We bond a 50 mm carbon tube into an aluminium socket at the root of each drone arm. The socket's sleeve needs to be closed onto the tube and kept closed while thrust bends the joint with 300 N m.

The sleeve is 57 mm outside and 50.1 mm inside, and stands 25 mm out of the socket. Two slits, 4.6 mm wide, run 19 mm in from its end, at top and bottom. On one side a latch handle passes 34 mm from the tube's axis; above the tube there is room. The part goes on before the tube and is tightened once, but the depot must be able to retighten it. Spray reaches it. Four arms on 300 aircraft make 1,200 a year.

The sleeve has to close by only 0.1 mm on the diameter, so a slit ring with one screw is enough. Its bore is 57 mm and its wall 3.5 mm. That puts its outside at 32 mm from the axis, 2 mm clear of the latch handle. The lugs point up, where there is room.

It is 18 mm wide and covers nearly the whole length of the sleeve's slits. The outline is milled from 6061 plate in one setting, and the screw hole is drilled across.

The lugs are 6 mm thick with a 3.4 mm gap. One has a 5.5 mm hole and the other an M5 thread, so no nut is needed. At 2.5 kN of screw force the ring carries 40 MPa. The lug's root, 6.5 mm from the screw, carries about 150 MPa. The 3.5 mm wall beside the lug carries more, and sets the limit for tightening. The screw pulls 8.25 mm outside the middle of that wall, which makes 21 N m. The sleeve's push under the lug takes more than half of it, and by estimate 8.5 N m go on into the wall: 230 MPa, or 270 MPa with the ring's pull. 6061-T6 yields at about 276 MPa, so in that alloy the collar has no reserve for retightening. It must be milled from 7075-T7351 plate instead, and anodised. That yields at about 400 MPa. The T6 temper is stronger, but in spray it can crack under the screw's steady pull.

The model, in build123d:

```python
"""Arm collar. The tube's axis is z, and up on the aircraft is +y."""

import math
from typing import NamedTuple
from build123d import *

SLEEVE_D = 57
COLLAR_W = 18
COLLAR_WALL = 3.5
LUG_SLIT, LUG_T, LUG_H, LUG_EDGE = 3.4, 6, 12, 5.5
RIGHT = (1, 0, 0)
LEFT = (-1, 0, 0)
HANGS = (Align.CENTER, Align.CENTER, Align.MAX)
COARSE = {3: 0.5, 4: 0.7, 5: 0.8, 6: 1, 8: 1.25}
CLEARANCE = {3: 3.4, 4: 4.5, 5: 5.5, 6: 6.6, 8: 9}
LEAD_IN = 0.5


def facing(point, direction):
    return Plane(point, z_dir=direction).location


class Holes(NamedTuple):
    """Holes of one size in one face. kind: drill, ream, tap, or sink for a countersunk screw; out: the face's normal."""
    kind: str
    d: float
    depth: float
    out: tuple
    at: list
    through: bool = True
    pitch: float = 0

    @property
    def lead(self):
        return self.pitch or COARSE[self.d]

    @property
    def drill(self):
        if self.kind == "tap":
            core = self.d - self.lead
            return round(core + 0.01, 1) if core < 13 else math.floor(2 * core) / 2
        return {"ream": round(self.d - (0.2 if self.d < 13 else 0.5), 1), "sink": CLEARANCE.get(self.d)}.get(self.kind, self.d)

    @property
    def drilled_depth(self):
        return self.depth + (2.5 * self.lead if self.kind == "tap" and not self.through else 0)

    @property
    def mouth(self):
        return {"ream": self.d + 2 * LEAD_IN, "sink": round(2.24 * self.d + 0.1, 2)}.get(self.kind, self.d)

    @property
    def far(self):
        """The same holes, from the face where they come out."""
        return self._replace(out=tuple(-Vector(self.out)), at=[tuple(Vector(p) - Vector(self.out) * self.depth) for p in self.at])


def cut(*groups):
    """Cuts the holes into the part that is being built."""
    for h in groups:
        with Locations(*[facing(p, h.out) * Pos(0, 0, 0.5) for p in h.at]):
            Cylinder((h.drill if h.kind == "sink" else h.d) / 2, h.depth + 0.5 + h.through / 2, align=HANGS, mode=Mode.SUBTRACT)
            if h.drilled_depth > h.depth:
                Cylinder(h.drill / 2, h.drilled_depth + 0.5, align=HANGS, mode=Mode.SUBTRACT)
            if h.mouth > h.d:
                Cone(0, h.mouth / 2 + 0.5, h.mouth / 2 + 0.5, align=HANGS, mode=Mode.SUBTRACT)


def clamp_holes(bore, wall, m, z):
    """Across the lugs of a slit ring whose lugs point along y * z."""
    y = z * (bore / 2 + wall + LUG_H - LUG_EDGE)
    return [Holes("drill", CLEARANCE[m], LUG_T, RIGHT, [(LUG_SLIT / 2 + LUG_T, y, 0)]), Holes("tap", m, LUG_T, LEFT, [(-LUG_SLIT / 2 - LUG_T, y, 0)])]


def slit_ring(bore, wall, z, saddle=0):
    with BuildSketch() as ring:
        Circle(bore / 2 + wall)
        with Locations((0, z * (bore / 2 + wall + LUG_H) / 2)):
            RectangleRounded(LUG_SLIT + 2 * LUG_T, bore / 2 + wall + LUG_H, 1.5)
        fillet(ring.vertices().filter_by(lambda v: abs(math.hypot(v.X, v.Y) - bore / 2 - wall) < 0.01 and abs(v.X) < 10), 3.2)
        if saddle:
            with Locations((0, saddle / 2)):
                Rectangle(bore + 2 * wall, saddle)
        Circle(bore / 2, mode=Mode.SUBTRACT)
        with Locations((0, z * bore)):
            Rectangle(LUG_SLIT, 2 * bore, mode=Mode.SUBTRACT)
    return ring.sketch


COLLAR_HOLES = clamp_holes(SLEEVE_D, COLLAR_WALL, 5, 1)

with BuildPart() as collar:
    extrude(slit_ring(SLEEVE_D, COLLAR_WALL, 1), COLLAR_W / 2, both=True)
    cut(*COLLAR_HOLES)

result = collar.part
```
